This sliding contact takes RF current from a variable capacitor's turning rotor to a fixed post. Origin: shaft axis, on the inner face of the plastic end plate. z points away from the rotor, y away from the mounting wall.

- **Slip ring:** 16 mm outside, silvered, front face at z = −0.1.
- **End plate:** solid to at least 32 mm radius, with a recess 40 mm across and 1 mm deep round the axis. Two M3 threads at x = ±25, y = 0. A 10 mm bearing bush ends flush with the inner face.
- **Post:** M4 thread along y at x = −80, z = −15; its end face is at y = −32.
- **Stator:** reaches x = ±52 and, with its blades, z = −10, at up to 4.1 kV peak from this part.
- **Current:** 30 A at 13.56 MHz.
- **Motion:** half turns by a 1 N m motor, so drag must stay small.
- **Number:** 80 a year, two per machine.

One piece of 0.4 mm strip is both spring and conductor, so the only sliding joint is at the slip ring. Beryllium copper, bought mill-hardened, springs without heat treatment. It is laser-cut and bent once, over an inside radius of 0.8 mm because hard strip cracks over a sharp edge.

Twelve fingers share the current, 30/12 = 2.5 A each. They are cut flat; the ring pushes them 0.4 − 0.1 = 0.3 mm into the recess. Their slits end at 20 mm radius, where the plate's support begins. Each presses with about 2.7 N, an estimate for a clamped root. Two screws alone would not clamp it. Farther round the rim would tilt, with π × 130,000 × 0.4³ × ln(30/20)/6 = 1,770 N mm per radian, which is 1 N/mm at each finger's contact against the finger's own 9 N/mm, and the force would fall toward 0.3 N. So the capacitor's designer is asked for a silvered brass ring under the screw heads, 60 mm outside, 40 mm inside and 3 mm thick, with two 3.4 mm holes, and for M3 × 10 screws, which reach 6.6 mm into the plate; both must be in the capacitor's design before the part is made. The fingers lift the ring's outer edge with 12 × 2.7 N × 12/10 = 39 N. Midway between the screws it bows by 0.39 × 39 × 25³/(2π × 100,000 × 10 × 3³/12) = 0.017 mm, and with its twist by some 0.025 mm at the edge. The thin rim bends in this gap: it meets the ring some 7 mm beyond the recess, where the gap is about 0.02 mm, and so tilts at the recess by 3 × 0.02/7 = 0.009. That takes 0.009 × 12 = 0.1 mm from the 0.3 mm of the fingers there, and leaves them about 0.2 × 9 = 1.8 N; a ring of 2 mm would bow 3.4 times as far. The heads stand 10 − 0.4 − 3 − 2.4 = 4.2 mm off the stator, three times the 1.4 mm that 4.1 kV needs in air at 3 kV/mm. Drag is then some 12 × 2.7 N × 8 mm × 0.3 = 78 N mm, little for the motor. The central hole of 12 mm clears the bush.

A 20 mm wide arm leads outward, and turns down to the post 18 mm beyond the stator's side. The silver is 20 µm thick, since at 13.56 MHz current keeps to about the outer 17 µm.

The part in CadQuery (millimetres):

```python
"""Wiper."""

import math
import cadquery as cq

FRONT = 930  # outer face of the front panel
DEPTH = 762
END_PLATE = 20
FACE = FRONT + 3
BACK_IN = FACE - DEPTH
BACK = BACK_IN - END_PLATE
FEED_OUT_H = 15
FEED_COLLAR = 8
FEED_END = BACK - FEED_OUT_H - FEED_COLLAR
CAP_Y = 112
CAP_H = 72
CAP_FRONT = 117
WIPER_T, WIPER_W, WIPER_REACH, WIPER_R, WIPER_SCREW_X = 0.4, 20, 80, 30, 25
FINGERS = 12
FINGER_TIP = 6
FINGER_ROOT = 20
FINGER_SLIT = 0.8
POST_H = 40
COIL_TURNS = 5
COIL_PITCH = 13.8
COIL_Y = FEED_END + 17
COIL_END_Y = COIL_Y + COIL_PITCH * COIL_TURNS
CLEAR = {3: 3.4, 4: 4.5, 5: 5.5, 8: 9}


def fold(at, length, height, t, r):
    """A flange, bent down from the edge whose middle is at, on the sheet's outer face; the sheet ran toward -y."""
    outer = r + t
    s = math.sqrt(0.5)
    return (
        cq.Workplane("YZ", origin=at)
        .threePointArc((-outer * s, -outer * (1 - s)), (-outer, -outer))
        .lineTo(-outer, -height)
        .lineTo(-r, -height)
        .lineTo(-r, -outer)
        .threePointArc((-r * s, -outer + r * s), (0, -t))
        .close()
        .extrude(length / 2, both=True)
    )


def make_wiper():
    t, foot = WIPER_T, POST_H - CAP_H
    hole = CAP_Y + CAP_FRONT - COIL_END_Y
    reach = WIPER_REACH + WIPER_W / 2
    drop = -foot - 3 * t

    # a ring of fingers, drawn flat as they are cut; the slip ring bends them, and a brass ring under the screw heads must clamp their rim
    arm = cq.Workplane("XY").box(reach, WIPER_W, t, centered=(False, True, False)).translate((-reach, 0, -t))
    leg = cq.Workplane("XY").box(WIPER_W, drop, t, centered=False).translate((-reach, -drop, -t))
    wiper = cq.Workplane("XY").circle(WIPER_R).extrude(-t).union(arm).union(leg)

    # the slits start inside the middle hole
    slit_start = FINGER_TIP / 2
    cuts = (
        cq.Workplane("XY")
        .polarArray((FINGER_ROOT + slit_start) / 2, 180 / FINGERS, 360, FINGERS)
        .slot2D(FINGER_ROOT - slit_start, FINGER_SLIT)
        .extrude(-t)
    )
    middle = cq.Workplane("XY").circle(FINGER_TIP).extrude(-t)
    screws = (
        cq.Workplane("XY")
        .pushPoints([(-WIPER_SCREW_X, 0), (WIPER_SCREW_X, 0)])
        .circle(CLEAR[3] / 2)
        .extrude(-t)
    )
    wiper = wiper.cut(middle).cut(cuts).cut(screws)

    flange = fold((-WIPER_REACH, -drop, 0), WIPER_W, hole + 8, t, 2 * t)
    bore = cq.Workplane("XZ", origin=(-WIPER_REACH, foot, -hole)).circle(CLEAR[4] / 2).extrude(-t)
    return wiper.union(flange).cut(bore)


result = make_wiper()
```
